Background: a robot blade holds a 300 mm silicon wafer by suction at three points, and at each point a soft pad seals against the wafer's underside.

1. The pad sits in a round seat, 16 mm across and 0.6 mm deep, with a 0.5 mm suction hole at its centre. The blade is anodised aluminium, but the seat is masked and stays bare metal.
2. The wafer must ride 0.4 to 0.8 mm above the blade's face.
3. Vacuum is 60 kPa below the room. A wafer weighs 0.128 kg and is accelerated sideways at up to 3 m/s²; each pad should pull at least 5 N.
4. The wafer may not be scratched or marked, and its charge must drain into the blade.
5. Clean-room air. Worn pads are replaced.
6. The yearly need is 2,250.

Suction, grip and discharge all have to happen in a disc little more than a millimetre high. I mould it in a static-dissipative FKM, which is soft on silicon and drains charge. The mould parts at the pad's back, so no flash line touches the wafer, and 2,250 a year pay for it.

The pad is 15.9 mm across, to drop into the 16 mm seat, and 1.2 mm high, so it stands 0.6 mm above the blade. A thin film of conductive adhesive, kept clear of the suction hole, holds it there, seals its back and carries the charge into the bare seat. A worn pad is peeled out and the seat cleaned for the next. A lip round the rim encloses a cup 0.3 mm deep and 12.6 mm wide at the top. That is 125 mm², which pulls 7.5 N at 60 kPa.

The lip's top face is 64 mm², so pull and weight press it with only 0.12 MPa and the wafer stays near 0.6 mm. A 1.5 mm hole in the middle clears the 0.5 mm suction hole even if the pad sits slightly off centre. The lip's outer edge has a 0.2 mm chamfer.

CAD program (CadQuery, mm):

```python
"""Wafer pad."""

import cadquery as cq

PAD_D = 16
PAD_T = 1.2
PAD_R = (PAD_D - 0.1) / 2
CHAMFER = 0.2

# (radius, height)
PAD = [
    (1.5 / 2, 0),
    (PAD_R, 0),
    (PAD_R, PAD_T - CHAMFER),
    (PAD_R - CHAMFER, PAD_T),
    (12.6 / 2, PAD_T),
    (12 / 2, PAD_T - 0.3),
    (1.5 / 2, PAD_T - 0.3),
]

result = cq.Workplane("XZ").polyline(PAD).close().revolve(360, (0, 0, 0), (0, 1, 0))
```
